Inside a robot's tower, one part carries the electronics in front of two posts. 150 a year.

Datum: midway between the posts, 720 above the floor; x right, y up, seen from the front.
- Fixing: M5 screws at (±140, ±250).
- M4 screws from the front hold: lift driver at (14, -220), (122, -220); network switch at (-14, -220), (-122, -220); computer at (-60, 15), (110, 15), (-60, 125), (110, 125); router at (-35, 215), (85, 215).
- Two circuit boards centred on (±75, -80), each on four pressed standoffs, 4.2 holes, ±45 and ±30 from its centre.
- A 28 mm cable grommet at (-92.5, 90).
- The units weigh 2.2 kg. The computer gives off 25 W.
- A moving lift runs behind, between the posts: no fastener may stick out there.
- Room: ±170 by ±300.

Everything is screwed on from the front, and nuts behind would be in the lift's way. So the sheet itself must hold the threads. In 4.76 mm 6061 an M4 thread has 4.76 / 0.7 = 6.8 turns, enough for units that weigh 2.2 kg together.

It is a flat plate, laser-cut in one pass, then drilled and tapped in a jig. Bent edges would add nothing: the four M5 screws, in holes of 5.5, tie it to the posts on both sides.

The plate measures 310 x 560 with corners of 8, which covers every unit and all fixing points. Aluminium also spreads the computer's 25 W over this area. There are ten M4 threads, eight holes of 4.2 for the standoffs and one of 28 for the grommet.

The model, in CadQuery:

```python
"""Equipment panel."""

import cadquery as cq

THICK = 4.76
CLEAR = {3: 3.4, 4: 4.5, 5: 5.5, 6: 6.6, 8: 9}
POST = 30


def grid(x, y, about=(0, 0)):
    """Four points, x and y to either side of a middle."""
    return [(about[0] + i * x, about[1] + j * y) for j in (-1, 1) for i in (-1, 1)]


def pair(x, y=0):
    """A point on the robot's left, and its twin on the right."""
    return [(x, y), (-x, y)]


BOARD = (100, 70)
BOARD_MARGIN = 5
STANDOFF_D = 4.2
EAR = 10
UNITS = {  # case, number of sockets, middle; the last four stand on this panel, at (x, height above the floor), the others elsewhere in the robot
    "Wheel driver": ((130, 97, 26), 7, (-35, -185)),
    "Contactor": ((60, 40, 26), 4, (90, -170)),
    "Safety relay": ((96, 44, 26), 12, (10, 226)),
    "Fuse block": ((60, 34, 24), 4, (110, 228)),
    "Charge diode": ((50, 34, 24), 3, (212, 185)),
    "Inertial unit": ((36, 30, 14), 1, (85, -222)),
    "Lift driver": ((98, 75, 34), 5, (68, 500)),
    "Network switch": ((98, 80, 28), 5, (-68, 500)),
    "Computer": ((160, 130, 52), 8, (25, 790)),
    "Router": ((110, 80, 28), 2, (25, 935)),
}
TOWER_UNITS = list(UNITS)[6:]
POST_X = 140
BATTEN_SCREW_Z = (330, 470, 970, 1120)
PANEL = (2 * POST_X + POST, 560)
PANEL_Z = 720
PANEL_HOLES = [p for z in BATTEN_SCREW_Z[1:3] for p in pair(POST_X, z)]
TOWER_BOARDS = pair(75, 640)
MAST = (120, 100)
CHAIN_X = -(POST_X - POST / 2 + MAST[0] / 2) / 2
PANEL_PORT_Z = 810
PANEL_PORT_D = 28


def shifted(points, by):
    return [(x + by[0], y + by[1]) for x, y in points]


def board_holes(size):
    return grid(size[0] / 2 - BOARD_MARGIN, size[1] / 2 - BOARD_MARGIN)


def ear_holes(name):
    """Where a bought unit is screwed down, about its middle."""
    length, width, _ = UNITS[name][0]
    return grid((length + EAR) / 2, width / 2 - EAR) if width > 90 else pair((length + EAR) / 2)


def unit_holes(names):
    return [p for name in names for p in shifted(ear_holes(name), UNITS[name][2])]


panel = (
    cq.Workplane("XY")
    .rect(*PANEL)
    .extrude(THICK)
    .edges("|Z")
    .fillet(8)
    .faces(">Z")
    .workplane(origin=(0, -PANEL_Z, 0))
    .pushPoints(PANEL_HOLES)
    .hole(CLEAR[5])
    .pushPoints(unit_holes(TOWER_UNITS))
    .hole(4)
    .pushPoints([p for at in TOWER_BOARDS for p in shifted(board_holes(BOARD), at)])
    .hole(STANDOFF_D)
    .pushPoints([(CHAIN_X, PANEL_PORT_Z)])
    .hole(PANEL_PORT_D)
)

result = panel
```
